Four wire hooks on a stator winding machine slide together on two rods. We need the piece that joins both rods to the air cylinder that moves them 25 mm.

The rods are hardened and ground, 12 mm in diameter, level with each other and 90 mm apart. They run on past this piece into bushes, and other bars sit on them at the same spacing. The cylinder's 12 mm piston rod lies midway between them at the same height. It ends in a flat shoulder and an M8 thread 8 mm long.

With the piston in, that shoulder stops 26 mm from a fixed support. Leave 25 mm there for a finger. A fixed beam lies 28 mm below the rods' axes.

If a hook jams, the 32 mm piston at 6 bar pushes with 480 N. The workshop is dry, with clipped wire about. We build 30 a year.

The cylinder pushes in the middle and the rods resist at both ends, so this is a short beam: a plain bar 114 x 24 x 12 mm. At the M8 hole 16 mm of its height is left, and the stress is 480 x 90 / 4 / (16 x 12² / 6) = 28 MPa. Aluminium 6061-T6 carries that easily and keeps the moving weight down.

It is milled from plate. Both rod holes are reamed to 12.02 mm in one set-up, because a wrong spacing would make the rods bind in their bushes.

The piston rod screws into a through thread, and its shoulder seats on the bar's face. The 12 mm thickness takes all 8 mm of its thread.

An M5 set screw from above grips each rod, so the hardened rods need no cross holes and the yoke can be set along them. The rods lie 1 mm below mid-height, which leaves 7 mm of metal above them for these threads.

The part in build123d (millimetres):

```python
"""Rod yoke."""

import math
from build123d import *

UP = (0, 0, 1)
RIGHT = (1, 0, 0)
BACK = (0, 1, 0)
CUT = Mode.SUBTRACT


def pair(half, middle=0):
    return (middle - half, middle + half)


def grid(xs, ys, zs):
    many = lambda v: v if isinstance(v, (tuple, list)) else [v]
    return [(x, y, z) for x in many(xs) for y in many(ys) for z in many(zs)]


PITCH = {3: 0.5, 4: 0.7, 5: 0.8, 6: 1, 8: 1.25, 10: 1.5, 12: 1.75, 16: 2}
CORE = {3: 2.5, 4: 3.3, 5: 4.2, 6: 5, 8: 6.8, 10: 8.5, 12: 10.2, 16: 14}
SLIP = 0.02
DRILL_POINT = 140
ROD_D = 12
ROD_YS = pair(45)
HOOK_BAR_T = 12
ROD_BAR_ZS = (-11, 13)


def at(point, way=UP, across=None):
    """A place whose z points along way; on an upright face its y points up."""
    across = across or (RIGHT if abs(way[2]) > 0.9 else Vector(UP).cross(Vector(way)))
    return Plane(point, across, way).location


def outline(corners, plane=Plane.XY):
    """A sketch through corners (u, v) or (u, v, radius)."""
    with BuildSketch(plane) as sketch:
        Polygon(*[c[:2] for c in corners], align=None)
        for u, v, radius in (c for c in corners if len(c) == 3 and c[2]):
            fillet(sketch.vertices().sort_by_distance((u, v, 0))[0], radius)
    return sketch.sketch


def rectangle(us, vs, radius=0):
    return [(us[0], vs[0], radius), (us[1], vs[0], radius), (us[1], vs[1], radius), (us[0], vs[1], radius)]


def prism(corners, axis, span, mode=Mode.ADD):
    """Extrudes an outline along X (corners are y, z), Y (x, z) or Z (x, y)."""
    plane, way = {"X": (Plane.YZ.offset(span[0]), RIGHT), "Y": (Plane.XZ.offset(-span[0]), BACK), "Z": (Plane.XY.offset(span[0]), UP)}[axis]
    extrude(outline(corners, plane), span[1] - span[0], dir=way, mode=mode)


def rounds(diameter, points, way, length, mode=Mode.ADD):
    with Locations(*[at(p, way) for p in points]):
        Cylinder(diameter / 2, length, align=(Align.CENTER, Align.CENTER, Align.MIN), mode=mode)


def drill(diameter, points, way, depth):
    rounds(diameter, points, way, depth, CUT)


def blind_hole(diameter, points, way, depth, angle=DRILL_POINT):
    """Holes that end in the drill's point; depth is that of the full diameter."""
    drill(diameter, points, way, depth)
    with Locations(*[at(p, way) * Pos(0, 0, depth) for p in points]):
        Cone(diameter / 2, 0, diameter / 2 / math.tan(math.radians(angle / 2)), align=(Align.CENTER, Align.CENTER, Align.MIN), mode=CUT)


def tap(size, points, way, depth, blind=True):
    """Tapped holes; a blind one is drilled three pitches deeper."""
    drill(size, points, way, depth)
    if blind:
        blind_hole(CORE[size], points, way, depth + 3 * PITCH[size])


def rod_bar(thick, zs, top=()):
    """A bar across both rods, with a set screw on each; top gives further corners of its upper edge."""
    corners = rectangle(pair(57), zs, 3)
    prism([*corners[:3], *top, corners[3]], "X", pair(thick / 2))
    drill(ROD_D + SLIP, grid(-thick / 2, ROD_YS, 0), RIGHT, thick)
    tap(5, grid(0, ROD_YS, 0), UP, zs[1], False)


with BuildPart() as piece:
    rod_bar(HOOK_BAR_T, ROD_BAR_ZS)
    tap(8, [(-HOOK_BAR_T / 2, 0, 0)], RIGHT, HOOK_BAR_T, False)

result = piece.part
```
